Under the deck of a battery cart hangs a dust-tight electrical box. I need its body: the floor and the two long walls. Datum is the middle of the floor's underside.

The box rests on two bearers across it, with M6 threads at 300 to one end and 210 to the other, each 142 to either side. The same screws hold an aluminium plate of 676 x 306 x 6 inside, with about 10 kg on it in all; two motor controllers there need to shed heat downwards. Devices and leads reach up to 155. The end walls come as separate 2 mm sheets with the cable entries. Their outer faces are 700 apart, and each has a ledge at the top, 24 mm outwards, for the lid. A gasket 15 wide runs round the rim. Frame parts are 186 to either side up to a height of 210, and the deck is at 230. 50 a year.

Dust gets in at seams, so I want few of them. Floor and long walls are one sheet of 2 mm DC01, laser-cut and folded up twice. Only the end walls remain to be welded in, and the corners along the floor are tight by themselves.

The trough is 330 wide, which takes the 306 mm plate with 10 mm to each wall and leaves room beside the frame for the lid's edge. The walls are 160 high, just over the leads.

The sheet is 748 long, 24 mm more at each end than the box itself. The walls then run on beside the end walls' ledges, and the gasket finds one level rim all the way round.

The floor stays flat, with four 6.6 mm holes and nothing else. So the aluminium plate lies on it with its full face and passes the controllers' heat into the sheet, and the same four screws clamp plate, floor and bearers together.

CAD program (build123d, mm):

```python
"""Control box. The floor and both long walls; the ends are welded in all round."""

from build123d import *

BOX = (700, 330, 160)
BOX_T = 2
BOX_EAR = 24
BEARERS_X, BOX_SCREWS_Y = (300, -210), 284  # places of the two bearers along the box, and the distance between the two screws in each
CLEAR = {3: 3.4, 4: 4.5, 5: 5.5, 6: 6.6, 8: 9, 10: 11, 12: 13.5, 16: 17.5}  # ISO 273
Z = Vector(0, 0, 1)
BOTH = (1, -1)
ON_FLOOR = (Align.CENTER, Align.CENTER, Align.MIN)


def rounded(points, radii):
    """A polygon with the corners of the given numbers rounded."""
    with BuildSketch() as outline:
        area = sum(a[0] * b[1] - a[1] * b[0] for a, b in zip(points, [*points[1:], points[0]]))
        Polygon(*(points if area > 0 else points[::-1]), align=None)
        for number, radius in radii.items():
            fillet(outline.vertices().sort_by_distance((*points[number], 0))[0], radius)
    return outline.sketch


def folded(points, thickness, radius):
    """The section of a folded sheet that lies to the left of a line of corners; radius is the inside one."""
    line = [Vector(p) for p in points]
    lefts = [Z.cross(b - a).normalized() for a, b in zip(line, line[1:])]
    pairs = list(zip([lefts[0], *lefts], [*lefts, lefts[-1]]))
    other = [p + (a + b) * (thickness / (1 + a.dot(b))) for p, (a, b) in zip(line, pairs)]
    radii = {}
    for k, (a, b) in enumerate(pairs[1:-1], 1):
        turns_left = a.cross(b).Z > 0
        radii[k] = radius + thickness * turns_left
        radii[-1 - k] = radius + thickness * (not turns_left)
    return rounded([(p.X, p.Y) for p in [*line, *reversed(other)]], radii)


BOX_SCREWS = [(x, s * BOX_SCREWS_Y / 2) for x in BEARERS_X for s in BOTH]

y, h = BOX[1] / 2, BOX[2]
with BuildPart() as part:
    with BuildSketch(Plane.YZ):
        add(folded([(-y, h), (-y, 0), (y, 0), (y, h)], BOX_T, BOX_T))
    extrude(amount=BOX[0] / 2 + BOX_EAR, both=True)
    with Locations(*BOX_SCREWS):
        Cylinder(CLEAR[6] / 2, BOX_T, align=ON_FLOOR, mode=Mode.SUBTRACT)

result = part.part
```
